Background: a sheet-steel trough under a conveyor's cross run houses drives and cables. This part closes one end of it and ties it to the conveyor's side frame. Columns carry the trough's weight. The side frame's last leg stands 1190 mm short of the trough, so the frame's end rests on this part, with about 600 N from the frame, its rollers and full totes.

Datum: the trough's open end, the underside of its floor, and the outside of its straight wall.

- The trough is 540 mm wide outside. Its other wall leans outward above 300 mm, by 30 mm at the top.
- The frame's underside is 440 mm up. The frame lies between 48 and 88 mm beyond the trough's end.
- Its two M6 threads are 72 mm beyond the end, 110 and 410 mm from the straight wall.
- Hands reach the edges when the conveyor is serviced.
- Indoor use, with knocks from feet and trolleys.
- 40 a year.

One bent sheet closes the end and reaches the frame. It is 3 mm S235, laser-cut, bent and welded to the trough, then powder-coated.

The lower 300 mm stand upright against the trough's end, where both walls are straight and can be welded. Above that the sheet leans out by 40 mm over 137 mm of height, and ends in a flat flange under the frame. The lean brings the flange's root close to the frame, so the flange is only 47 mm wide and its screws pull near the bend. At the screws, the frame's 600 N act 71 mm out from the upright sheet: 42,600 N mm on a section modulus of 825 mm³, or 52 MPa, against a yield of 235 MPa.

The two 6.6 mm holes match the frame's threads. The sheet is 550 mm wide, 10 mm more than the trough, which leaves a ledge for the weld at the leaning wall.

The price of the lean is a narrow wedge left open at each side above the bend. Cut edges are broken by 0.3 mm for the hands that reach in.

The model, in CadQuery:

```python
"""Trough end. The brief's datum lies at x = 2920, y = 1350, z = 350; x runs toward the leaning wall, y out of the trough's end, and z up."""

import math

import cadquery as cq

RUN_Y = (602, 1438)
FRAME_W = 40
FRAME_Z = 790
FRAME_Y = (RUN_Y[0] + FRAME_W / 2, RUN_Y[1] - FRAME_W / 2)
CORNER_STRAP_X = (3030, 3330)
TROUGH = (2920, 3460, 350)
TROUGH_T = 3
TROUGH_Y = 1350
TROUGH_KNEE = 650
CLEAR = {3: 3.4, 4: 4.5, 5: 5.5, 6: 6.6, 8: 9, 10: 11, 12: 13.5, 16: 17.5}  # ISO 273, medium
EDGE_BREAK = 0.3  # brushed onto cut edges that a hand meets

left, right, low = TROUGH
top, face = FRAME_Z - TROUGH_T, TROUGH_Y + TROUGH_T
length = right + 10 - left
lip = RUN_Y[1] + 2

# The two bends, as (y, z) corners on either face of the sheet
lean = math.atan2(40, top - TROUGH_KNEE)
inner = [(face, TROUGH_KNEE), (face + 40, top)]
outer = [
    (TROUGH_Y, TROUGH_KNEE + TROUGH_T * math.tan(lean / 2)),
    (face + 40 - TROUGH_T * math.tan((math.pi / 2 - lean) / 2), FRAME_Z),
]


def bends(corners):
    """Selects the two bend edges that run along x through the corners."""
    a, b = [cq.selectors.NearestToPointSelector((left + length / 2, y, z)) for y, z in corners]
    return a + b


sheet = (
    cq.Workplane("YZ", origin=(left, 0, 0))
    .polyline([(face, low), *inner, (lip, top), (lip, FRAME_Z), *outer[::-1], (TROUGH_Y, low)])
    .close()
    .extrude(length)
    .edges(bends(inner))
    .fillet(TROUGH_T)
    .edges(bends(outer))
    .fillet(2 * TROUGH_T)
)

# Break the cut edges on both sides, but not the short corners across the sheet
sheet = (
    sheet.faces("<X or >X or <Z or >Y")
    .edges()
    .filter(lambda e: abs(e.Length() - TROUGH_T) > 0.01)
    .chamfer(EDGE_BREAK)
)

screw_holes = (
    cq.Workplane("XY", origin=(0, 0, top))
    .pushPoints([(x, FRAME_Y[1] + 4) for x in CORNER_STRAP_X])
    .circle(CLEAR[6] / 2)
    .extrude(TROUGH_T)
)

result = sheet.cut(screw_holes)
```
